- Job: one of four equal sides of a lantern's tapered glass cage. It frames a pane and helps to hang the cage. 12,000 a year.
- Datum: the lantern's vertical axis and the cage's foot.
- Pane: 4 mm glass, 146 mm wide at the foot, 220 at the head, 257 high, leaning out 8.2° upwards. Lap every edge by at least 4 mm in front; holding clips up to 11.5 mm long sit behind the top and bottom rails.
- Neighbours: the next sides, at 90°, joined for good.
- Above: a flat plate at height 266.5 mm, under a roof skirt 241 mm square.
- Hanging point: one M4 screw from below, 66 mm from the axis, with a 12 mm washer. It needs 1.25 mm of float each way.
- Keep clear of another screw's 12 mm washer under the plate, 100 mm from the axis.
- The foot must leave 120 mm square open, and a long 2.5 mm key must pass straight up to the hanging screw.
- Load: 22 N at the screw. Damp air.

The side has to be frame, stiffener and hanger in one, so I fold it from a single blank of 1.5 mm 5052-H32 aluminium, which welds well and does not rust. At 12,000 a year a blanking die pays.

The bars are 14.5 mm wide, enough to lap the glass and hide the clips. Flanges of 8 mm turn inwards at foot and head. They stiffen the rails and leave 146 mm open at the foot. They stop 3 mm short of the corners, where the weld fills in. One upright edge laps the next side.

The head flange runs on into a lug that reaches the screw at 66 mm, 7 mm inside the open foot, so the key goes straight up. The lug tapers from 50 to 32 mm. Its 6.5 mm hole gives the float, and a 16 mm window clears the other washer. The worst section is beside this window, about 36 mm from the screw: 22 × 36 N·mm on 31.4 × 1.5 mm gives 67 MPa, against a yield of about 190.

The model, in FreeCAD:

```python
"""Cage side."""

import FreeCAD as App
import Part
from FreeCAD import Vector
from math import atan, cos, pi, sin, tan

CAGE_FOOT, CAGE_HEAD, CAGE_H, BAR, WINDOW_R = 81, 119.5, 266.5, 14.5, 1  # half widths, height, the frame's width and corners
CAGE_T, FLANGE = 1.5, 8  # bent on an inside radius of one thickness
RELIEF, MITRE_GAP = 3, 0.3  # the flanges stop short of the corners, which the weld fills
LUG_ROOT, LUG_W, LUG_TIP, LUG_R, LUG_WINDOW = 50, 32, 9, 5, 16  # its window clears a plate screw's washer
SCREW_AT = 66  # the cage's screws stand over its open foot, in line with a long key
LEAN = atan((CAGE_HEAD - CAGE_FOOT) / CAGE_H)
SLANT = CAGE_H / cos(LEAN)
INWARD = Vector(0, cos(LEAN), sin(LEAN)) * CAGE_T  # through the wall's thickness
RAILS = [(CAGE_FOOT, 0, 1), (CAGE_HEAD, CAGE_H, -1)]  # half width, z, way of the wall
PLATE_SCREW_AT = 100
FLOAT_HOLE = 6.5


def trapezoid(low, high, left, right):
    """Corners on a cage side, from low to high up its slope, set in from its left and right edges."""
    a, b = (CAGE_FOOT + s * sin(LEAN) for s in (low, high))
    low_z, high_z = low * cos(LEAN), high * cos(LEAN)
    return [
        Vector(left - a, -a, low_z),
        Vector(a - right, -a, low_z),
        Vector(b - right, -b, high_z),
        Vector(left - b, -b, high_z),
    ]


def setback(up):
    """From the corner of a rail to the start of its bend; up is 1 at the cage's foot, -1 at its head."""
    return 2 * CAGE_T * tan((pi / 2 - up * LEAN) / 2)


def prism(corners, along):
    """Solid swept from a polygon along a vector."""
    return Part.Face(Part.makePolygon(corners + corners[:1])).extrude(along)


window = prism(trapezoid(BAR, SLANT - BAR, BAR, BAR), INWARD)
window = window.makeFillet(WINDOW_R, [e for e in window.Edges if e.Length < 2 * CAGE_T])
# the right edge laps the next side's left edge
side = prism(trapezoid(setback(1), SLANT - setback(-1), CAGE_T, 0), INWARD).cut(window)

for half, z, up in RAILS:
    edge, bend = FLANGE - half, setback(up)
    x = RELIEF - half
    wall = Vector(x, -half - up * FLANGE * tan(LEAN), z + up * FLANGE)
    bend_wall = Vector(x, -half - up * bend * sin(LEAN), z + up * bend * cos(LEAN))
    bend_flat = Vector(x, bend - half, z)
    lip = Vector(x, edge, z)
    rise = Vector(0, 0, up * CAGE_T)
    centre = bend_flat + rise * 2
    out = (Vector(x, -half, z) - centre).normalize()
    profile = [
        Part.LineSegment(wall, bend_wall),
        Part.Arc(bend_wall, centre + out * (2 * CAGE_T), bend_flat),
        Part.LineSegment(bend_flat, lip),
        Part.LineSegment(lip, lip + rise),
        Part.LineSegment(lip + rise, bend_flat + rise),
        Part.Arc(bend_flat + rise, centre + out * CAGE_T, bend_wall + INWARD),
        Part.LineSegment(bend_wall + INWARD, wall + INWARD),
        Part.LineSegment(wall + INWARD, wall),
    ]
    flange = Part.Face(Part.Wire([s.toShape() for s in profile])).extrude(Vector(2 * (half - RELIEF), 0, 0))
    mitre = prism(  # its mitres
        [
            Vector(half - RELIEF, RELIEF - MITRE_GAP - half, z - 2 * CAGE_T),
            Vector(half - RELIEF, edge, z - 2 * CAGE_T),
            Vector(-edge - MITRE_GAP, edge, z - 2 * CAGE_T),
        ],
        Vector(0, 0, 4 * CAGE_T),
    )
    side = side.fuse(flange).cut(mitre).cut(mitre.mirror(Vector(0, 0, 0), Vector(1, 0, 0)))

root, tip = FLANGE - CAGE_HEAD, LUG_TIP - SCREW_AT
lug = prism(  # screw lug
    [
        Vector(-LUG_ROOT / 2, root, CAGE_H),
        Vector(LUG_ROOT / 2, root, CAGE_H),
        Vector(LUG_W / 2, tip, CAGE_H),
        Vector(-LUG_W / 2, tip, CAGE_H),
    ],
    Vector(0, 0, -CAGE_T),
)
tip_edges = [e for e in lug.Edges if e.Length < 2 * CAGE_T and abs(e.CenterOfMass.y - tip) < 1e-6]
lug = lug.makeFillet(LUG_R, tip_edges)
for d, at in (FLOAT_HOLE, SCREW_AT), (LUG_WINDOW, PLATE_SCREW_AT):
    lug = lug.cut(Part.makeCylinder(d / 2, 3 * CAGE_T, Vector(0, -at, CAGE_H - 2 * CAGE_T)))

result = side.fuse(lug).removeSplitter()
Part.show(result)
```
